This part closes the underside of a gripper's oval air cylinder. Take the centre of its seat in the housing as datum, X along the cylinder's long axis. The seat lies 5 mm inside the robot's mounting plane, in a recess 52.2 mm long in X and open at both sides of the 42 mm wide housing. Threads for M3 wait at (±16.5, ±18). A soft gasket lies in the housing, round a 47 x 35 mm cylinder mouth.

The piston ends its stroke on the cover with a 16 mm round foot, 1.2 mm below the seat plane. Air passages come down at (±22.5, ±14). Customers without hoses want to feed one passage of each direction, at (22.5, 14) and (−22.5, −14), straight through the cover by M3 ports. Pressure reaches 8 bar, and nothing may stand proud of the mounting plane. Quantity: 100 a year.

At 8 bar the cylinder pushes on this plate with about 1.1 kN, and the robot's plate must not rest on it. I make it 4.8 mm thick, 0.2 mm less than the recess is deep.

The screw heads have to disappear too, so two grooves 8 mm wide and 1.7 mm deep run across the outer face. They leave 3.1 mm. Taken as a strip across the 35 mm mouth, that bends to about 76 MPa (0.8 × 35²/8 over 3.1²/6), which is low for 7075-T6.

On the inside a 20 x 18 mm recess, 1.2 mm deep, receives the piston's foot. It lies between the grooves, so the two never thin the same spot. Two M3 threads go right through for the hoseless ports.

It is milled from plate in two set-ups. A 15 µm anodic coat protects it.

The part in FreeCAD (millimetres):

```python
"""Base cover. The origin is the middle of the outer face, and Z points into the cylinder: the brief's seat plane is at z = 4.8."""

import FreeCAD as App
import Part
from FreeCAD import Vector

WIDTH = 42
PORT_X = 22.5
RISER_Y = 14
COVER_LENGTH = 52
COVER_THICK = 4.8
COVER_GROOVE_X, COVER_GROOVE_WIDTH, COVER_GROOVE_DEPTH = 15.5, 8, 1.7
COVER_SCREW_X, COVER_SCREW_Y = 16.5, 18
RECESS_LENGTH, RECESS_WIDTH, COVER_RECESS = 20, 18, 1.2  # for the piston's foot
COVER_CLEAR = 3.4
DIRECT_PORT = 3
SIDES = (1, -1)


def corners(x, y):
    return [(x, y), (-x, y), (-x, -y), (x, -y)]


def slot(length, width, z):
    """A face with round ends, along X and centred on the Z axis."""
    r = width / 2
    x = length / 2 - r
    return Part.Face(Part.Wire([
        Part.LineSegment(Vector(-x, -r, z), Vector(x, -r, z)).toShape(),
        Part.Arc(Vector(x, -r, z), Vector(x + r, 0, z), Vector(x, r, z)).toShape(),
        Part.LineSegment(Vector(x, r, z), Vector(-x, r, z)).toShape(),
        Part.Arc(Vector(-x, r, z), Vector(-x - r, 0, z), Vector(-x, -r, z)).toShape(),
    ]))


def drill(d, points):
    """Cutters for holes of diameter d through the cover."""
    return [Part.makeCylinder(d / 2, COVER_THICK, Vector(x, y, 0)) for x, y in points]


part = Part.makeBox(COVER_LENGTH, WIDTH, COVER_THICK, Vector(-COVER_LENGTH / 2, -WIDTH / 2, 0))
for s in SIDES:
    corner = Vector(s * COVER_GROOVE_X - COVER_GROOVE_WIDTH / 2, -WIDTH / 2, 0)
    part = part.cut(Part.makeBox(COVER_GROOVE_WIDTH, WIDTH, COVER_GROOVE_DEPTH, corner))
recess = slot(RECESS_LENGTH, RECESS_WIDTH, COVER_THICK).extrude(Vector(0, 0, -COVER_RECESS))
part = part.cut(recess)
part = part.cut(drill(COVER_CLEAR, corners(COVER_SCREW_X, COVER_SCREW_Y)))
part = part.cut(drill(DIRECT_PORT, [(s * PORT_X, s * RISER_Y) for s in SIDES]))

result = part.removeSplitter()
Part.show(result)
```
